The return end of a toothed-belt drive needs an upright spindle. A bought pulley, 30 mm bore with a keyway for an 8 × 7 × 40 key (4 mm deep in the shaft) and a set screw, sits in the middle. Two flange bearings of 30 mm bore hold the spindle above and below; they grip it with set screws in their inner rings.

From the belt's middle, the bearings' centres are 162 mm away and their outer faces 181 mm. Keep within those faces. Each belt strand is tensioned to 750 N, so 1.5 kN pulls sideways, turning up to 140 rpm in both directions. It must be possible to fit the spindle from above, through bearing seats (40 mm holes) and pulley; the lower bearing is in place by then, and the upper one follows. One a machine, 12 a year; damp and gritty.

The key has to be in its keyway before the pulley covers it, and stands 3 mm proud, too much for a bearing's bore. So the keyed spindle goes in from above through the upper seat, the pulley and the lower bearing, and the upper bearing is then slid on over its top. A shoulder lower down couldn't pass the pulley, and one above it isn't needed. It is plain ground C45 bar, 30 mm h7 over its whole 362 mm, and the bearings' set screws hold it lengthwise. The bar comes with its fit, so the lathe only faces it and cuts 1 mm lead-in chamfers.

The belt's 1.5 kN in the middle of a 324 mm span bends it with 122 N m. At the keyway the section modulus is about 2.3 cm³, so the stress is 53 MPa, modest for C45 under a load that turns with every revolution.

One closed keyway, 8 mm wide, 40 long and 4 deep, lies exactly at mid-length. An idler passes hardly any torque, but the key keeps the pulley from creeping round on the bar when the drive reverses. The spindle ends flush with the bearings, with nothing left to catch.

CAD program (CadQuery, mm):

```python
"""Idler spindle."""

import cadquery as cq

LEAD = 1  # lead-in chamfer
END_H = 282
SPINDLE_D = 30
UCFL_H = 40
SPINDLE_TOP = END_H / 2 + UCFL_H
SMALL_KEY = (8, 7, 40, 4)  # DIN 6885


def keyseat(shaft, key, d, z):
    """A closed keyway on the +x side of a shaft along z."""
    plane = cq.Plane(origin=(d / 2, 0, z), xDir=(0, 0, 1), normal=(1, 0, 0))
    return shaft.cut(cq.Workplane(plane).slot2D(key[2], key[0]).extrude(-key[3]))


spindle = (
    cq.Workplane("XY")
    .circle(SPINDLE_D / 2)
    .extrude(SPINDLE_TOP, both=True)  # ground bar h7
    .edges("%CIRCLE")
    .chamfer(LEAD)
)
spindle = keyseat(spindle, SMALL_KEY, SPINDLE_D, 0)

result = spindle
```
